The rear cover closes a hydraulic gear pump, carries two bushes and connects both oil lines. Quantity: 4,000 a year.

Positions are from the joint face, midway between the gear axes, inlet at -x.

- Bushes at (0, ±16): 22 mm outside, 25 long, 2.5 proud. Journals reach 23.4 deep. Their far ends need suction oil.
- Body passages: 20 mm at (-21, 0), 15 mm at (21, 0).
- Lines arrive square to the sides. Their flanges have four M6 screws on a 40 mm circle at the inlet and 35 mm at the outlet.
- M10 tie bolts with 20 mm washers, from behind, at (±27.5, ±35).
- Dowels: 8 mm at (29.5, ±22), 14.5 deep; 6 mm at (16.5, ±39), 12 deep.
- Face seals: 2 mm cord round the chamber; a seal 3 high, and 2.7 wide with its strip, round the bushes, pressing on a side plate whose back lies 0.06 mm off the joint face.

Cover and bolt heads have 79 mm of length, and 60 mm to each side. The outlet sees 210 bar; each bush pushes 12.8 kN toward -x.

Passages that turn a corner suit a casting, so this is A356, gravity die cast and heat treated to T6. The die cores the two wells and both passages; milling finishes the joint face, bolt seats and port pads.

Port bores of 20 and 15 mm enter 21.5 mm from the joint and meet the cored passages. They run to 13 mm from the centre plane. At the outlet that leaves 4.5 mm of metal to the bush seat. At the inlet, the side that the bushes push toward, it leaves 3.3 mm at the bore's corner, the thinnest wall behind a bush. The pads stand 46.5 and 43.5 mm out, and each M6 hole has 13 mm of thread.

The cover is 48.5 mm thick. A hollow 10 mm deep in its back saves metal between the four bolt bosses. Each bush is pressed onto a shoulder 22.5 mm down, in a well 27 mm deep, so the journal never touches the floor.

Two 4 mm drillings lead from the inlet port to the well floors. The bush seal's groove is 4 mm wide and 2.4 deep.

The model, in CadQuery:

```python
"""Rear cover."""

import math
import cadquery as cq

CENTRES = 32
AXES = [(0, -CENTRES / 2), (0, CENTRES / 2)]
IDLER = AXES[1]  # the axis at +y; in this cover the drive gear's journal runs there
BODY_L = 46
BOLT_X = 27.5
BOLT_Y = 35
BOLT_HOLE = 11
BOLTS = [(sx * BOLT_X, sy * BOLT_Y) for sy in (-1, 1) for sx in (-1, 1)]
PASSAGE_X, INLET_D, OUTLET_D = 21, 20, 15
DOWEL_D, DOWEL_L, DOWELS = 8, 75, [(29.5, side * 22) for side in (-1, 1)]  # on the outlet side, where the body's thrust of 16 kN a joint arises
SMALL_DOWEL_D, SMALL_DOWEL_L, SMALL_DOWELS = 6, 70, [(16.5, side * 39) for side in (-1, 1)]  # they carry half as much, and stand 1.5 diameters from the front cover's edge
DOWEL_SLIP = 0.03
DOWEL_ROOM = 0.5
DOWEL_HOLES = [(d, (length - BODY_L) / 2 + DOWEL_ROOM, places) for d, length, places in ((DOWEL_D, DOWEL_L, DOWELS), (SMALL_DOWEL_D, SMALL_DOWEL_L, SMALL_DOWELS))]  # diameter, depth in a cover, places
BUSH_OD = 22
BUSH_L = 25
BUSH_OUT, WELL_D, WELL_DEPTH, WELL_LEAD = 2.5, 20.8, 27, 0.4
SEAT_DEPTH = BUSH_L - BUSH_OUT  # pressed home on this shoulder, each bush stands into the side plate
RING_X = -1
RING_R = 23
RING_OFF = 3
RING_GROOVE_W = 2.7
RING_GROOVE_DEPTH = 1.5
BALANCE_W, BALANCE_DEPTH, LEG_X, LEG_Y, BRIDGE_X = 4, 2.4, -21, 16.5, -5  # the zone that it seals presses the plate on 1.1 times as hard as the teeth push it off
DRAIN_D = 4  # drillings from the inlet to the far ends of the bushes
STOCK, PAD_STOCK, DRAFT, CORE_DRAFT = 1.5, 2.2, 1, 2
REAR_L, REAR_BOSS_R, WEDGE_W, WEDGE_H, WEDGE_END_H = 48.5, 12.5, 60, 105, 83
INLET_X, OUTLET_X, PAD_L, INLET_PAD_H, OUTLET_PAD_H, PAD_R = -46.5, 43.5, 43, 65, 60, 2.5
HOLLOW_W, HOLLOW_H, HOLLOW_DEPTH, HOLLOW_R = 34, 56, 10, 8
PORT_Z, PORT_END, PASSAGE_DEPTH = PAD_L / 2, 13, 26
INLET_PCD, OUTLET_PCD, PORT_SCREW, PORT_TAP_DRILL, PORT_THREAD_L, PORT_DRILL_L = 40, 35, 6, 5, 13, 16  # square flange ports LK 40 and LK 35
PORTS = [(INLET_X, INLET_D, INLET_PCD), (OUTLET_X, OUTLET_D, OUTLET_PCD)]


def tan(degrees):
    return math.tan(math.radians(degrees))


def level(z):
    return cq.Workplane("XY", origin=(0, 0, z))


def turned(places, profile):
    """A profile of radii and heights, revolved about the normal at each of the places."""
    body = cq.Workplane("XZ").polyline(profile).close().revolve(360, (0, 0, 0), (0, 1, 0)).val()
    return places.eachpoint(lambda loc: body.moved(loc), True)


def drilled(places, d, depth, angle=140):
    """Drilled holes along the normal, with the drill's point."""
    return turned(places, [(0, 0), (d / 2, 0), (d / 2, depth), (0, depth + d / 2 / tan(angle / 2))])


def rounded(width, height, r):
    return cq.Sketch().rect(width, height).vertices().fillet(r)


def ring_line(grow=0):
    """The line of the body ring, round bores and passages."""
    top, tips = cq.Vector(RING_X, CENTRES / 2), []
    for side, d in ((-1, INLET_D), (1, OUTLET_D)):
        centre, r = cq.Vector(side * PASSAGE_X, 0), d / 2 + RING_OFF
        span = top - centre
        angle = math.atan2(span.y, span.x) - side * math.acos((r - RING_R) / span.Length)
        way = cq.Vector(math.cos(angle), math.sin(angle))
        tips.append((top + way * (RING_R + grow), centre + way * (r + grow)))
    (a, b), (c, d) = tips
    crown = CENTRES / 2 + RING_R + grow
    return (
        cq.Workplane("XY")
        .moveTo(a.x, a.y)
        .threePointArc((RING_X, crown), (c.x, c.y))
        .lineTo(d.x, d.y)
        .threePointArc((PASSAGE_X + OUTLET_D / 2 + RING_OFF + grow, 0), (d.x, -d.y))
        .lineTo(c.x, -c.y)
        .threePointArc((RING_X, -crown), (a.x, -a.y))
        .lineTo(b.x, -b.y)
        .threePointArc((-PASSAGE_X - INLET_D / 2 - RING_OFF - grow, 0), (b.x, b.y))
        .close()
    )


def balance_corners(out):
    """Where the balance seal's line meets the bush at +y: at the leg, and at the bridge between the bushes."""
    r, x, y = BUSH_OD / 2 + out, BRIDGE_X + out, LEG_Y + out
    return (-math.sqrt(r**2 - (y - IDLER[1]) ** 2), y), (x, IDLER[1] - math.sqrt(r**2 - x**2))


def balance_line(out):
    """The 3-shaped line of the balance seal, moved out from its low-pressure wall and closed across its legs."""
    (leg_x, leg_y), (bridge_x, bridge_y) = balance_corners(out)
    r = BUSH_OD / 2 + out
    return (
        cq.Workplane("XY")
        .moveTo(LEG_X, leg_y)
        .lineTo(leg_x, leg_y)
        .threePointArc((r, IDLER[1]), (bridge_x, bridge_y))
        .lineTo(bridge_x, -bridge_y)
        .threePointArc((r, -IDLER[1]), (leg_x, -leg_y))
        .lineTo(LEG_X, -leg_y)
        .close()
    )


def cut_joint(body):
    """What is machined into the joint face of either cover."""
    body = body.cut(level(-STOCK).rect(200, 200).extrude(STOCK))
    well = [
        (0, 0),
        (BUSH_OD / 2 + WELL_LEAD, 0),
        (BUSH_OD / 2, WELL_LEAD),
        (BUSH_OD / 2, SEAT_DEPTH),
        (WELL_D / 2, SEAT_DEPTH),
        (WELL_D / 2, WELL_DEPTH),
        (0, WELL_DEPTH),
    ]
    body = body.cut(turned(level(0).pushPoints(AXES), well))
    for d, depth, places in DOWEL_HOLES:
        body = body.cut(drilled(level(0).pushPoints(places), d + DOWEL_SLIP, depth))
    ring = ring_line(RING_GROOVE_W / 2).extrude(RING_GROOVE_DEPTH)
    body = body.cut(ring.cut(ring_line(-RING_GROOVE_W / 2).extrude(RING_GROOVE_DEPTH)))
    balance = balance_line(BALANCE_W).extrude(BALANCE_DEPTH).cut(balance_line(0).extrude(BALANCE_DEPTH))
    leg_ends = [(LEG_X, side * (LEG_Y + BALANCE_W / 2)) for side in (-1, 1)]
    return body.cut(balance).cut(level(0).pushPoints(leg_ends).circle(BALANCE_W / 2).extrude(BALANCE_DEPTH))


def core_pin(x, d, depth):
    """A cored hole in a joint face."""
    return (
        level(-STOCK)
        .center(x, 0)
        .circle(d / 2)
        .extrude(depth + STOCK, taper=CORE_DRAFT)
        .faces(">Z")
        .edges()
        .fillet(3)
    )


def port_pad(x, height):
    """A port's pad, with the pair of bolt bosses that it grows from."""
    wall, outer, y = BOLT_X + REAR_BOSS_R, abs(x) + PAD_STOCK, height / 2
    q = PAD_R * (1 - math.sqrt(0.5))  # from a corner to the middle of its rounding, along either side
    outline = (
        level(-STOCK)
        .moveTo(wall, -y - PAD_R)
        .threePointArc((wall + q, -y - q), (wall + PAD_R, -y))
        .lineTo(outer - PAD_R, -y)
        .threePointArc((outer - q, -y + q), (outer, -y + PAD_R))
        .lineTo(outer, y - PAD_R)
        .threePointArc((outer - q, y - q), (outer - PAD_R, y))
        .lineTo(wall + PAD_R, y)
        .threePointArc((wall + q, y + q), (wall, y + PAD_R))
    )
    if y + PAD_R < BOLT_Y:
        outline = outline.lineTo(wall, BOLT_Y)
    pad = (
        outline.threePointArc((BOLT_X, BOLT_Y + REAR_BOSS_R), (BOLT_X - REAR_BOSS_R, BOLT_Y))
        .lineTo(BOLT_X - REAR_BOSS_R, -BOLT_Y)
        .threePointArc((BOLT_X, -BOLT_Y - REAR_BOSS_R), (wall, -BOLT_Y))
        .close()
        .extrude(PAD_L + STOCK, taper=DRAFT)
        .faces(">Z")
        .edges()
        .fillet(1.5)
    )
    return pad if x > 0 else pad.mirror("YZ")


def rear_casting():
    wedge_end = rounded(WEDGE_W - 2, WEDGE_END_H, 1.5).moved(cq.Location(cq.Vector(0, 0, REAR_L + STOCK)))
    casting = level(-STOCK).placeSketch(rounded(WEDGE_W, WEDGE_H, 1.5), wedge_end).loft()
    for side in (-1, 1):
        bosses = (
            level(-STOCK)
            .center(side * BOLT_X, 0)
            .slot2D(2 * (BOLT_Y + REAR_BOSS_R), 2 * REAR_BOSS_R, 90)
            .extrude(REAR_L + STOCK, taper=DRAFT)
            .faces(">Z")
            .edges()
            .fillet(1.5)
        )
        casting = casting.union(bosses)
    for x, height in ((INLET_X, INLET_PAD_H), (OUTLET_X, OUTLET_PAD_H)):
        casting = casting.union(port_pad(x, height))
    hollow = (
        cq.Workplane(cq.Plane((0, 0, REAR_L), (1, 0, 0), (0, 0, -1)))
        .placeSketch(rounded(HOLLOW_W, HOLLOW_H, HOLLOW_R))
        .extrude(HOLLOW_DEPTH, taper=CORE_DRAFT)
        .faces("<Z")
        .edges()
        .fillet(3)
    )
    casting = casting.cut(hollow)
    for x, d, _ in PORTS:
        casting = casting.cut(core_pin(math.copysign(PASSAGE_X, x), d, PASSAGE_DEPTH))
    return casting


def port_face(x):
    """The face of a port pad, looking into the cover."""
    return cq.Workplane(cq.Plane((x, 0, PORT_Z), (0, 1, 0), (-x, 0, 0)))


def rear_drains():
    """Start, direction and length of the drillings from the inlet port to the floor of each well."""
    for side in (-1, 1):
        start = cq.Vector(INLET_X, -side * DRAIN_D, WELL_DEPTH - 1)
        way = cq.Vector(-DRAIN_D, side * (CENTRES / 2 - WELL_D / 2 + 3), WELL_DEPTH - 1) - start
        yield start, way.normalized(), way.Length


cover = cut_joint(rear_casting())
cover = cover.cut(level(0).pushPoints(BOLTS).circle(BOLT_HOLE / 2).extrude(REAR_L))
for x, d, pcd in PORTS:
    cover = cover.cut(port_face(x).rect(200, 200).extrude(-2 * PAD_STOCK))
    cover = cover.cut(drilled(port_face(x), d, abs(x) - PORT_END))
    screws = port_face(x).polarArray(pcd / 2, 45, 360, 4)
    cover = cover.cut(drilled(screws, PORT_TAP_DRILL, PORT_DRILL_L))
    cover = cover.cut(screws.circle(PORT_SCREW / 2).extrude(PORT_THREAD_L))
for start, way, length in rear_drains():
    cover = cover.cut(drilled(cq.Workplane(cq.Plane(start, (0, 0, 1), way)), DRAIN_D, length, 118))

result = cover
```
